Both shoulder straps of a powered back frame end in sewn fabric loops. One part must take their pull to the frame's two spars, without loading the thin plate behind it.

Datum: middle of the frame, at the height of the fixing points.

- M4 threads in the spars lie 108 mm to each side. Spacers keep the part 2 mm off the plate.
- The loops are centred 67 mm to each side, are 50.4 mm wide and 1 mm thick, and must not creep sideways.
- Each strap pulls with up to 200 N, in any direction from upward to forward.
- The fabric moves a little at every step and must not be cut.
- Sweat and rain reach it.
- One is needed per device, 100 a year.

Each strap bends the bar with 200 N x 41 mm, its distance from the nearer screw. A section 9 mm high and 6.35 mm thick has 60.5 mm³ against a forward pull and 85.7 mm³ against an upward one, which gives 136 and 96 MPa. The worst direction lies between them, about 35° above forward, where both add up at a corner of the section: √(136² + 96²) = 166 MPa, 60% of the yield of 6061-T6. The same bar from 4.76 mm plate would have 273 MPa, too close to 276.

It is laser-cut in one piece. The ends widen to 12 mm round the 4.5 mm screw holes. Four horns, 4 mm wide, stand 3 mm below the lower edge, with 1 mm to spare on each side of a loop, and keep the fabric in its place.

A laser leaves sharp edges, which would saw through the loops, so the bar is tumbled until they are round. It is then anodised against sweat.

The part in FreeCAD (millimetres):

```python
"""Shoulder bar."""

import math
import FreeCAD as App
import Part
from FreeCAD import Vector

CLEAR = {2.5: 2.9, 3: 3.4, 4: 4.5, 5: 5.5, 6: 6.6}  # clearance holes
SPAR_FOOT_X = 45
SPAR_LEAN = 11
SHOULDER_SCREWS = (330,)
FACE_SHARE = 0.84
SHOULDER_BAR_W, SHOULDER_BAR_T, SHOULDER_BAR_EAR, SHOULDER_BAR_HORN, SHOULDER_X = 9, 6.35, 12, 4, 67

FACING_W = FACE_SHARE * 60
SHOULDER_BAR_X = SPAR_FOOT_X + SHOULDER_SCREWS[0] * math.sin(math.radians(SPAR_LEAN))
SHOULDER_BAR_HOLES = ((-SHOULDER_BAR_X, 0), (SHOULDER_BAR_X, 0))


def horn(x):
    """A round-ended horn that points toward -Y, rooted inside the bar."""
    r = SHOULDER_BAR_HORN / 2
    y = -SHOULDER_BAR_W / 2 - SHOULDER_BAR_HORN / 4
    left, right = Vector(x - r, y, 0), Vector(x + r, y, 0)
    tip = Part.Arc(left, Vector(x, y - r, 0), right).toShape()
    sides = Part.makePolygon([right, Vector(x + r, 0, 0), Vector(x - r, 0, 0), left])
    outline = Part.Wire([tip] + sides.Edges)
    return Part.Face(outline).extrude(Vector(0, 0, SHOULDER_BAR_T))


def shoulder_bar_blank():
    """It takes both shoulder straps to the spars, clear of the back plate: 200 N on each, pulling forward and upward at once, bend it with 166 MPa at most. Horns keep each strap in its place."""
    seat = (FACING_W + SHOULDER_BAR_HORN) / 2 + 1
    blank = Part.makeBox(2 * SHOULDER_BAR_X, SHOULDER_BAR_W, SHOULDER_BAR_T,
                         Vector(-SHOULDER_BAR_X, -SHOULDER_BAR_W / 2, 0))
    ear = Part.makeCylinder(SHOULDER_BAR_EAR / 2, SHOULDER_BAR_T, Vector(-SHOULDER_BAR_X, 0, 0))
    ears = [ear, ear.rotated(Vector(0, 0, 0), Vector(0, 0, 1), 180)]
    horns = [horn(side * SHOULDER_X + way * seat) for side in (1, -1) for way in (1, -1)]
    blank = blank.multiFuse(ears + horns).removeSplitter()
    # the upright edges where ears and horns meet the bar
    corners = [e for e in blank.Edges
               if abs(e.CenterOfMass.z - SHOULDER_BAR_T / 2) < 1e-3
               and abs(abs(e.CenterOfMass.y) - SHOULDER_BAR_W / 2) < 1e-3]
    return blank.makeFillet(0.8, corners)


bar = shoulder_bar_blank()
for x, y in SHOULDER_BAR_HOLES:
    bar = bar.cut(Part.makeCylinder(CLEAR[4] / 2, SHOULDER_BAR_T + 2, Vector(x, y, -1)))

result = bar
Part.show(result)
```
